We need a holder that sets a small camera in the nose of a toy quadcopter and fills the notch around it. Take the middle of the craft as origin, z up from the table, nose to -y.

The camera head is 8 x 8 mm and 5 mm deep, with its axis at x 0, z 27. A 7 mm lens barrel stands 2.4 mm out in front and should end level with the outer wall, y -55. A flat cable leaves the back. The wall's inner face is at about y -53.7. Its notch is open below, 9.4 mm wide at the wall's lower edge, z 21, and 8.9 mm at its top, z 31.75.

Behind the wall the holder stands on a floor at z 21.6, whose front edge is at y -53.6. Beside it two screw seats rise from the floor to z 25.5, with 10.9 mm between them. Two ribs at x ±4.5 have their front faces at y -47.5, and a rib overhead ends at z 32.4. The wall comes down from above, last. The benches have glue; there's no room for screws. 200,000 a year.

Floor, ribs and wall already surround this piece on every side, so it needs no fastener of its own. It is a box with a smaller face in front, moulded in ABS.

The face fills the notch with 0.1 to 0.15 mm of gap and ends at y -55. The box behind is 10.6 mm wide, wider than the notch, so it can't come out forward. Between the screw seats its draft has narrowed it to 10.5 mm, which leaves 0.2 mm to each. It is 6 mm deep, which leaves 0.1 mm to the two ribs, and it stops 0.1 mm under the rib overhead.

The pocket is 8.2 mm square, for 0.1 mm round the camera, and opens to the rear. The camera goes in from there with its cable trailing, and is glued. Its seat at y -52.6 puts the lens level with the wall, and the 5 mm pocket takes the whole head. At the sides 1.2 mm of wall is left by the seat, and 1.1 mm at the open end, because of the draft. The mould parts behind the face, and the gate sits on the box, where the wall hides it.

CAD program (build123d, mm):

```python
"""Camera bezel."""

import functools
import math
from build123d import *

SIDE = 110
HEIGHT = 35
ARCH_R = 950
FINE_DRAFT = 0.6
WALL_H = 14
TUB_END = 53.6
FLOOR = 1.2
NOSE_Z = 20.4
LENS_Z = 27
LENS_D = 7
BEZEL_TOP_W = 8.6
BEZEL_LOW_W = 9.2
BEZEL_TOP_Z = 31.6
BEZEL_BOX = 10.6
BEZEL_DEPTH = 6
CAMERA_W = 8
CAMERA_PLAY = 0.1  # on each side of camera and lens barrel
HALF = SIDE / 2
NOSE_TOP = NOSE_Z + FLOOR
CAMERA_Y = -TUB_END + 1


def arch_z(x, drop=0):
    return HEIGHT - ARCH_R + math.sqrt((ARCH_R - drop) ** 2 - x * x)


def bezel_outline(more):
    low = arch_z(0, WALL_H) - 10 * more
    with BuildSketch() as outline:
        Polygon((-BEZEL_LOW_W / 2 - more, low), (BEZEL_LOW_W / 2 + more, low), (BEZEL_TOP_W / 2 + more, BEZEL_TOP_Z + more), (-BEZEL_TOP_W / 2 - more, BEZEL_TOP_Z + more), align=None)
    return outline.sketch


@functools.cache
def make_bezel():
    with BuildPart() as bezel:
        face = Plane.XZ.offset(TUB_END)
        with BuildSketch(face):
            add(bezel_outline(0))
        extrude(amount=HALF - TUB_END)
        fillet(bezel.faces().sort_by(Axis.Y)[0].edges(), 0.3)
        # The box that holds the camera, behind the wall
        with BuildSketch(face):
            with Locations((0, (NOSE_TOP + LENS_Z + BEZEL_BOX / 2) / 2)):
                RectangleRounded(BEZEL_BOX, LENS_Z + BEZEL_BOX / 2 - NOSE_TOP, 0.8)
        extrude(amount=-BEZEL_DEPTH, taper=FINE_DRAFT)
        with BuildSketch(Plane.XZ.offset(-CAMERA_Y)):
            with Locations((0, LENS_Z)):
                Rectangle(CAMERA_W + 2 * CAMERA_PLAY, CAMERA_W + 2 * CAMERA_PLAY)
        extrude(amount=-BEZEL_DEPTH, taper=-FINE_DRAFT, mode=Mode.SUBTRACT)
        with Locations(Plane.XZ.offset(HALF)), Locations((0, LENS_Z)):
            Hole(LENS_D / 2 + CAMERA_PLAY)
    return bezel.part


result = make_bezel()
```
